We need the motor gear for a robot's side-brush drive, 400,000 a year. The motor has a 2 mm steel shaft, knurled where the gear sits. Datum: the shaft's axis and the near face of the wheel it drives.

That wheel is acetal, with 42 teeth of module 0.5 and a profile shift of −0.3. It is 3 mm wide, and its axis is 13.5 mm away. The ratio is 3.5:1. The case's cover lies 0.8 mm beyond the wheel's near face, on the motor's side.

The shaft runs at about 6,400 rpm. If the brush jams, the gear must pass 5.5 mN m without slipping on the shaft. It runs in grease in a closed case, and should be quiet.

Centre distance and ratio leave no choice of teeth: twelve, of module 0.5. They are shifted out by 0.3, which avoids undercut and matches the wheel.

What remains is length, grip and material. A length of 3.6 mm covers the 3 mm wheel with 0.3 mm over at each end, so small errors in pressing it on do not cost tooth contact, and 0.5 mm stays free to the cover.

The bore is 1.96 mm, a press fit of 0.04 mm on the knurl. Between bore and tooth root there is 1.5 mm of wall to hold that press. A jam puts only 5.5 / 3 = 1.8 N on the teeth.

Nylon runs more quietly and wears less against acetal than acetal would against itself. The gear is injection moulded, with a small chamfer at the bore to start the shaft.

The part in CadQuery (millimetres):

```python
"""Side pinion. The origin is on the shaft's axis, at the gear's end toward the motor, 0.3 mm beyond the wheel's near face; z runs away from the motor."""

import math
import cadquery as cq

TIGHT = 0.04


def polar(r, angle, centre=(0, 0)):
    return centre[0] + r * math.cos(math.radians(angle)), centre[1] + r * math.sin(math.radians(angle))


FINE = 0.5
SHIFT = 0.3
BACKLASH = 0.1
PINION = 12
FACE = 3
MOTOR_500 = (32, 19.5, 3, 3, 2, 9, 8, 1.5, 8.5, 2.5)


def gear_outline(module, teeth):
    """Involute teeth of 20 degrees, one of them on +x. Pinions are shifted out, and their wheels in by as much."""
    shift, pressure = SHIFT if teeth < 17 else -SHIFT, math.radians(20)
    root, base, tip = module * (teeth / 2 - 1.25 + shift), module * teeth / 2 * math.cos(pressure), module * (teeth / 2 + 0.95 + shift)

    def half(r):
        roll = math.acos(min(base / r, 1))
        return math.degrees((math.pi / 2 + 2 * shift * math.tan(pressure) - BACKLASH) / teeth + math.tan(pressure) - pressure - math.tan(roll) + roll)

    flank = (base, 0.6 * base + 0.4 * tip, tip)
    outline = cq.Workplane("XY").moveTo(*polar(base, -half(base)))
    for k in range(teeth):
        angle = 360 * k / teeth
        up, down = [polar(r, angle - half(r)) for r in flank], [polar(r, angle + half(r)) for r in flank[::-1]]
        gap = polar(root, angle + half(base) + 0.1 * 180 / teeth), polar(root, angle + 360 / teeth - half(base) - 0.1 * 180 / teeth)
        outline = (
            outline.threePointArc(up[1], up[2])
            .lineTo(*down[0])
            .threePointArc(down[1], down[2])
            .lineTo(*gap[0])
            .lineTo(*gap[1])
            .lineTo(*polar(base, angle + 360 / teeth - half(base)))
        )
    return outline.close()


shaft = MOTOR_500[4]

gear = (
    gear_outline(FINE, PINION)
    .extrude(FACE + 0.6)
    .faces(">Z")
    .workplane(origin=(0, 0, 0))
    .hole(shaft - TIGHT)
    .edges(cq.selectors.NearestToPointSelector((0, 0, 0)))
    .chamfer(0.2)
)

result = gear
```
